- Closes a notch in the 1.2 mm wall between the line and neutral poles of a small breaker. The notch lets the wall slide over a wire that crosses it twice.
- Datum: the first crossing, on the wall's mid-plane. The second lies 16.2 mm along. Each sleeved wire is 2.6 mm thick and needs a space 3.6 mm across.
- The notch ends on the line through both crossings, with a half-round of 1.8 mm radius in the wall in front of each. Its sides run square to that line, 1.8 mm outside the crossings, and meet the wall's rear edge after 24.7 mm (first side) and 29.7 mm (second).
- On the neutral side, housing ribs start 1.4 mm from the mid-plane, and a rivet boss stands about 0.8 mm outside the first side. A wound ring core comes within 0.2 mm of the wall over the notch's front end.
- An arc chute stands 1.5 mm from the mid-plane on each side and must not shift inward. Both cover the point 7.3 mm along and 17.9 mm back.
- Arcs of up to 10 kA burn in the chutes; their gas must not cross between poles at 230 V.
- 30,000 a year.

The slide has to fill a slanted notch and keep arc gas from passing through its seams. Flame-retardant PA6-GF30 suits a wall beside an arc, and the flat shape moulds simply.

The plate is 1.2 mm thick, flush with the wall, and 0.05 mm smaller than the notch at each side. A tongue 12.6 mm wide reaches up between the two crossings, so little more than the wires' own spaces stays open.

A plain butt joint would leave a straight gap from pole to pole. Two lips, 1.4 mm wide and 0.8 mm high, therefore cover the side seams on the neutral face. Each laps the wall by 0.65 mm, which clears the rivet boss, and ends level with the housing ribs. The lips start 3.6 mm behind the crossings, clear of the sleeved wires.

The plate and its lips alone wouldn't keep the gas from crossing. About 12 mm² would stay open round the sleeves in the two wire spaces, and the tongue's front seam and the first 1.8 mm of each side seam would be plain gaps of 0.05 mm. Flame-retardant epoxy therefore fills all of these through the wall's full 1.2 mm, which takes about 15 mm³. It is put in once the slide is in place, with the wall lying flat and its line side up, and cures before the wall goes into the housing. A grade that flows draws into the seams, and its surface tension holds it in the wire spaces. It ends flush with both faces, as the core leaves no room for a lip on the neutral side. Silicone won't do, as its vapour fouls the contacts.

A 2.4 mm boss on each face reaches 1.45 mm from the mid-plane. That is 0.05 mm short of the chutes, so they stay in their pockets.

CAD program (CadQuery, mm):

```python
"""Partition slide. Shuts the notch behind the line primary, the wire that crosses the wall (the partition) twice; its lips lap both side seams on the neutral side.

Drawn in the breaker's frame: X runs up from the mounting rail's axis, Y forward from the rail's face, Z from the wall's mid-plane toward the neutral pole.
The first crossing lies at X -23, Y 26.04; the line to the second slants by 14.1 degrees from X toward Y.
"""

from math import dist, radians, tan
import cadquery as cq

PLAY = 0.05  # round a part in its moulded pocket
RIB_T = 1.2
MODULE = 17.8
POLE = MODULE / 2  # the line pole lies at -Z, the neutral pole at +Z
PARTITION_Z = 0.6
CASE_V = 42
CASE_WALL = 1.5
CONDUCTOR_D = 1.8
COIL_H = 35
COIL_R = 5
COIL_PITCH = 1.95
COIL_TURNS = 7.5
YOKE_T = 1.2
YOKE_V = (-24, -4)
CHUTE_V = (-20, -3.2)
CHUTE_BASE = 2.7
CHUTE_W = 12.8
PLATE_T = 0.8
PLATE_PITCH = 1.6
PLATE_FIRST = 3.7
CHEEK_T = 1
PLATES = {-1: 12, 1: 9}  # of the line pole and of the neutral: some 380 and 290 V of arc against the mains' peak of 325
CORE_AT = (-15.15, 27.9, 8.5)
PRIMARY_Z = CORE_AT[2]
LEAD_V = -23
LEAD_SLOPE = 25
CROSSING_D, SLIDE_LAP, SLIDE_LIP = 3.6, 0.7, 0.8


def mid(span):
    return (span[0] + span[1]) / 2


COIL_START = YOKE_V[0] + YOKE_T + CONDUCTOR_D / 2
COIL_TAIL = (COIL_START + COIL_TURNS * COIL_PITCH, COIL_H - COIL_R)
PLATE_LEVELS = {side: [PLATE_FIRST + k * PLATE_PITCH for k in range(count)] for side, count in PLATES.items()}
CHUTE_TOP = {side: levels[-1] + PLATE_T + PLATE_FIRST - CHUTE_BASE for side, levels in PLATE_LEVELS.items()}
LEAD_CROSSING = (LEAD_V, COIL_TAIL[1] - PRIMARY_Z * tan(radians(LEAD_SLOPE)))


def along_notch(inset, low, high, start, end):
    """Part of the slanted notch by which the partition passes over the line primary; inset from the two places where that crosses."""
    frame = cq.Plane(
        origin=(*LEAD_CROSSING, start),
        xDir=(COIL_TAIL[0] - LEAD_CROSSING[0], COIL_TAIL[1] - LEAD_CROSSING[1], 0),
        normal=(0, 0, 1),
    )
    length = dist(LEAD_CROSSING, COIL_TAIL)
    return (
        cq.Workplane(frame)
        .moveTo(length / 2, mid((low, high)))
        .rect(length - 2 * inset, high - low)
        .extrude(end - start)
    )


edge = PLAY - CROSSING_D / 2
behind = (
    cq.Workplane("XY")
    .box(2 * CASE_V, CASE_V + CASE_WALL + 0.1, CASE_V, centered=(True, False, True))
    .translate((0, -CASE_V, 0))
)

# Once it is in, epoxy fills the wire spaces and the seams that the lips leave bare
plate = along_notch(edge, -COIL_H, -CROSSING_D / 2, -PARTITION_Z, PARTITION_Z).union(
    along_notch(CROSSING_D / 2, -COIL_H, -PLAY, -PARTITION_Z, PARTITION_Z)
)
lip_top = PARTITION_Z + SLIDE_LIP
lips = along_notch(edge - SLIDE_LAP, -COIL_H, -CROSSING_D, PARTITION_Z, lip_top).cut(
    along_notch(edge + SLIDE_LAP, -COIL_H, 0, PARTITION_Z, lip_top)
)

# Bosses that keep the arc chutes in their pockets
bosses = (
    cq.Workplane("XY")
    .center(mid(CHUTE_V), mid((CHUTE_BASE, CHUTE_TOP[1])))
    .circle(RIB_T)
    .extrude(POLE - CHUTE_W / 2 - CHEEK_T - PLAY, both=True)
)

result = plate.union(lips).cut(behind).union(bosses)
```
